- Job: hold the plastic side cover of a small indoor tug, and the ends of the two shells that meet it, at one height.
- Datum: the tug's middle plane for x; the side cover's middle for y.
- It is carried by a steel frame plate whose outer face is at x 145.
- The cover's inner face is at x 242. Rubber grommets, 18 mm across, stand 3 mm inside it and should be squeezed by 0.3 mm.
- M5 shoulder screws come in at y ±136 for the cover and ±177.5 for the neighbouring shells.
- A motor driver on the frame plate reaches x 185 between y −72 and 69; leave it free.
- Load: a 200 N push on the cover at one of its screws.
- 240 a year.

The screws need a firm seat 94 mm out from the frame, with room for the driver behind it. A U-shaped strip does both: its two legs stand on the frame plate and its back runs past the driver.

I use S235, 5 mm thick and 18 mm high, laser-cut flat and bent twice with a 5 mm inside radius. It welds to the frame without brackets. The height matches the grommets, so each bears on its full width. The back's outer face lies at 242 − 3 + 0.3 = 239.3 mm, which gives the squeeze.

The back is 396 mm long over the legs. That leaves 8 mm between the outer screw holes and the start of the bends. Four M5 threads are tapped straight into the strip, with six turns each.

A 200 N push at a cover screw, 59.5 mm from the nearer leg, bends it with 10.1 N m. Beside the thread 54 mm³ is left, so that is 186 MPa, under the 235 MPa yield.

The part in CadQuery (millimetres):

```python
"""Cover rail."""

import cadquery as cq

WALL = 3
BODY_HALF = 245
SQUEEZE = 0.3
SHELL_LIPS = (3, 1.5)
FRAME_IN = 140
FRAME_T = 5
FRAME_OUT = FRAME_IN + FRAME_T
RAIL_T = 5
RAIL_H = 18
RAIL_END = 198
RAIL_X = BODY_HALF - WALL - SHELL_LIPS[0] + SQUEEZE
SIDE_SCREW, END_SCREW = 136, 177.5  # along the rail from its middle


def block(x, y, r):
    """A block from the frame out to x, y to each side, with its outer corners rounded."""
    return (
        cq.Workplane("XY", origin=(FRAME_OUT, 0, 0))
        .box(x - FRAME_OUT, 2 * y, RAIL_H, centered=(False, True, True))
        .edges("|Z and >X")
        .fillet(r)
    )


rail = (
    block(RAIL_X, RAIL_END, 2 * RAIL_T)
    .cut(block(RAIL_X - RAIL_T, RAIL_END - RAIL_T, RAIL_T))
    .faces(">X")
    .workplane(origin=(RAIL_X, 0, 0))
    .pushPoints([(s * y, 0) for s in (-1, 1) for y in (SIDE_SCREW, END_SCREW)])
    .hole(5, RAIL_T)
)

result = rail
```
